The part is a tyre for the driven wheel of a light classroom robot, which runs on tables and smooth floors.

Take the wheel's centre plane and axis as datum.

- Axle height: 22 mm above the floor.
- Hub: a plain rim 9 mm wide, centred on the plane. It is 31 mm across at the inner edge and 30.7 mm at the outer, which has a 0.5 mm chamfer.
- A gearbox of 12 x 10 mm reaches to 6.5 mm from the plane on the inner side, on the axis.
- The chassis edge is 10.5 mm from the plane on that side, and 23 mm ahead of the axis.

The tyre carries 0.5 N in normal use and 7 N when a child leans on the robot. A stalled motor pulls with 2.5 N at the tread. It must go on without glue and come off for replacement. Yearly need: 8,000.

With so little weight on it, the tyre needs a soft tread to grip. Natural rubber gives that, and stretches enough to go on by hand.

The axle height sets 44 mm across. The width is 17 mm, which leaves 2 mm to the chassis. The tyre is hollow, with a wall of about 3.3 mm, so it yields on the floor and saves rubber.

Two beads sit on the rim at 30.1 mm, 3 % under the hub at its inner edge and 2 % at its outer, and hold by their stretch. Beyond them, 4 mm side lips close in to a 28 mm bore and hook over both sides of the hub, so the tyre can't walk off. That bore also clears the gearbox.

Eighteen S-shaped grooves, 2.3 mm wide and about 1.2 mm deep, cross a tread crowned by 1.4 mm. A 0.6 mm rib runs round the middle, where the two tread plates of the mould part. They open first, and the tyre is then peeled off its core.

CAD program (build123d, mm):

```python
"""Tyre."""

from build123d import *

SIDES = (1, -1)  # the two walls of a groove, and its two halves across the tread
TYRE_D, TYRE_W, TYRE_CROWN, TYRE_EDGE = 44, 17, 1.4, 1
TYRE_BORE, TYRE_LIP = 28, 4
TYRE_WALL, TYRE_SEAT = 3.3, 1.5
TYRE_STRETCH = 0.9  # the beads' seats are 3 % under the rim's inner edge
GROOVES, GROOVE_W, GROOVE_DEEP, GROOVE_SWING, TREAD_RIB = 18, 2.3, 1.2, 1.4, 0.6
HUB_D = 31
HUB_W = TYRE_W - 2 * TYRE_LIP


def tyre_hollow():
    """What the mould's core forms: the bore of both beads, their seats for the hub, and the air room under the tread."""
    half, lip, bore = TYRE_W / 2, HUB_W / 2, TYRE_BORE / 2
    seat, roof = (HUB_D - TYRE_STRETCH) / 2, TYRE_D / 2 - TYRE_WALL
    shoulder = (roof - 0.7, half - TYRE_WALL)
    with BuildPart() as hollow:
        with BuildSketch(Plane.XZ):
            with BuildLine():
                Polyline((roof, 0), (0, 0), (0, half), (bore + 0.5, half), (bore, half - 0.5), (bore, lip), (seat, lip), (seat, lip - TYRE_SEAT))
                Polyline((seat, lip - TYRE_SEAT), (seat + 1.2, lip - TYRE_SEAT), (seat + 2, shoulder[1]), shoulder)
                TangentArc((roof, 0), shoulder, tangent=(0, 1))
            make_face()
            mirror(about=Plane.XZ)
        revolve(axis=Axis.Z)
    return hollow.part


def tyre_tread():
    """The tyre as a solid drum: a crowned tread with S-shaped grooves and a thin rib down its middle."""
    r, half = TYRE_D / 2, TYRE_W / 2
    with BuildPart() as carcass:
        with BuildSketch(Plane.XZ):
            with BuildLine():
                edge = r - GROOVE_DEEP - TYRE_CROWN - 0.5
                crown = ThreePointArc((edge, -half - 1), (r - GROOVE_DEEP, 0), (edge, half + 1))
                Polyline(crown @ 1, (0, half + 1), (0, -half - 1), crown @ 0)
            make_face()
            Rectangle(r - 0.3, TREAD_RIB, align=(Align.MIN, Align.CENTER))
        revolve(axis=Axis.Z)
    with BuildPart() as groove:
        with BuildSketch(Plane.YZ.offset(r - 5)):
            with BuildLine():
                for s in SIDES:
                    wall = s * GROOVE_W / 2
                    for t in SIDES:
                        ThreePointArc((wall, 0), (wall - t * GROOVE_SWING, t * (half + 0.5) * 0.6), (wall - t * GROOVE_SWING * 0.55, t * (half + 0.5)))
                    end = -s * GROOVE_SWING * 0.55
                    Line((end - GROOVE_W / 2, s * (half + 0.5)), (end + GROOVE_W / 2, s * (half + 0.5)))
            make_face()
        extrude(amount=6)
        add(carcass.part, mode=Mode.SUBTRACT)
    with BuildPart() as drum:
        with BuildSketch(Plane.XZ) as section:
            with BuildLine():
                crown = ThreePointArc((r - TYRE_CROWN, -half), (r, 0), (r - TYRE_CROWN, half))
                Polyline(crown @ 1, (0, half), (0, -half), crown @ 0)
            make_face()
            fillet(section.vertices().group_by(Axis.X)[-1], TYRE_EDGE)
        revolve(axis=Axis.Z)
        with PolarLocations(0, GROOVES, start_angle=180 / GROOVES):
            add(groove.part, mode=Mode.SUBTRACT)
    return drum.part


with BuildPart() as tyre:
    add(tyre_tread())
    add(tyre_hollow(), mode=Mode.SUBTRACT)

result = tyre.part
```
